This wheel returns the track at the rear of an outdoor crawler. It isn't driven, but must mesh with the track's teeth and keep it from walking off sideways.

Measure outward from the side plate. The track runs from 4 to 84. Wrapped on the wheel, its inner lands lie at a radius of 38, and its pitch line, with 12.5 mm a tooth, at 39.8. The teeth are half round, radius 4.3, centred on the lands. A guide ridge, 4 wide and 3.6 high, runs round the middle.

The fixed axle carries a 6004 bearing (42 x 12) at 7 to 19 and a 6202 (35 x 11) at 70 to 81. Both slide off with the wheel.

Worst pull is 2 kN. Expect grit and water. 600 a year.

A pitch radius of 39.8 at 12.5 mm a tooth makes 20 teeth. They run straight across the wheel, so I buy them as an extruded 6063 profile, saw off 80 mm and machine only the rest. Cutting 20 grooves in each of 600 wheels would cost more than the die.

The grooves have a radius of 4.5, which gives the track's teeth 0.2 of play, and the tips between them are rounded by 0.8 so that they don't cut the rubber. A groove 5 wide round the middle guides the ridge with 0.5 on either side.

The bearing seats are machined 0.02 under the rings' size, so that the bearings stay in the wheel. Shoulders at the 30 mm bore stop them. The wheel's middle lies almost halfway between the bearings, so each takes about 1 kN.

Both ends are recessed by 2, and the outer one has a ring-shaped pocket. Anodising hardens the teeth against grit.

The model, in CadQuery:

```python
"""Idler wheel. z points outward from the wheel's inner end, which lies 4 mm outside the side plate."""

import cadquery as cq

LEAD_IN = 0.5
BEARINGS = {"6004": (20, 42, 12, 27), "6202": (15, 35, 11, 21.4), "6901": (12, 24, 6, 15.8), "6902": (15, 28, 7, 19.2)}  # bore, outside, width, inner ring
SEAT_FIT = 0.02
SEATS = {size: sizes[1] - SEAT_FIT for size, sizes in BEARINGS.items()}
WHEEL_TEETH = 20
LAND_R = 38  # the track's inside, between its teeth
TOOTH_R, TOOTH_PLAY, TIP_ROUND = 4.3, 0.2, 0.8
TRACK_W = 80
RIDGE_W = 4
RIDGE_PLAY = 0.5
RIM_R = 29
IDLER_HUB_R, IDLER_RECESS, IDLER_POCKET, IDLER_BORE = 22, 3, 12, 30
IDLER_BEARINGS = ("6004", "6202")  # inner, outer


def lathe(*points):
    """A solid turned about the z axis from (diameter, z) points."""
    return cq.Workplane("XZ").polyline([(d / 2, z) for d, z in points]).close().revolve(360, (0, 0), (0, 1))


def toothed_wheel(count, land_r, tip_r, bore, width):
    """A wheel with round grooves for the track's teeth."""
    grooves = cq.Workplane("XY").polarArray(land_r, 0, 360, count).circle(TOOTH_R + TOOTH_PLAY).extrude(width)
    return (
        cq.Workplane("XY")
        .circle(tip_r)
        .extrude(width)
        .cut(grooves)
        .edges("|Z")
        .fillet(TIP_ROUND)
        .faces(">Z")
        .workplane(origin=(0, 0, 0))
        .hole(bore)
    )


def ridge_groove(land_r, width):
    """(diameter, z, width) of the groove that the track's ridge runs in."""
    return 2 * (land_r - TOOTH_R - RIDGE_PLAY), (width - RIDGE_W) / 2 - RIDGE_PLAY, RIDGE_W + 2 * RIDGE_PLAY


def groove(d, z, width):
    return lathe((d, z), (d + 20, z), (d + 20, z + width), (d, z + width))


WHEEL_RIM = (WHEEL_TEETH, LAND_R, LAND_R - 0.05)


def bearing_seats(sizes, width, recess, face):
    """The seats in a wheel's inner and outer end; the mouths lie face below the ends."""
    inner, outer = ([(SEATS[size] + 2 * LEAD_IN, face), (SEATS[size], face + LEAD_IN), (SEATS[size], recess + BEARINGS[size][2])] for size in sizes)
    return [solid_of(inner), solid_of([(d, width - z) for d, z in outer])]


IDLER_FACE = IDLER_RECESS - 1


def solid_of(profile):
    return lathe((0, profile[0][1]), *profile, (0, profile[-1][1]))


inner_end = cq.Workplane("XY")
outer_end = cq.Workplane("XY", origin=(0, 0, TRACK_W))

wheel = (
    toothed_wheel(*WHEEL_RIM, IDLER_BORE, TRACK_W)
    .cut(groove(*ridge_groove(LAND_R, TRACK_W)))
    .cut(outer_end.circle(RIM_R).circle(IDLER_HUB_R).extrude(-IDLER_POCKET))
    .cut(inner_end.circle(RIM_R).extrude(IDLER_FACE))
    .cut(outer_end.circle(RIM_R).extrude(-IDLER_FACE))
)
for seat in bearing_seats(IDLER_BEARINGS, TRACK_W, IDLER_RECESS, IDLER_FACE):
    wheel = wheel.cut(seat)

result = wheel
```
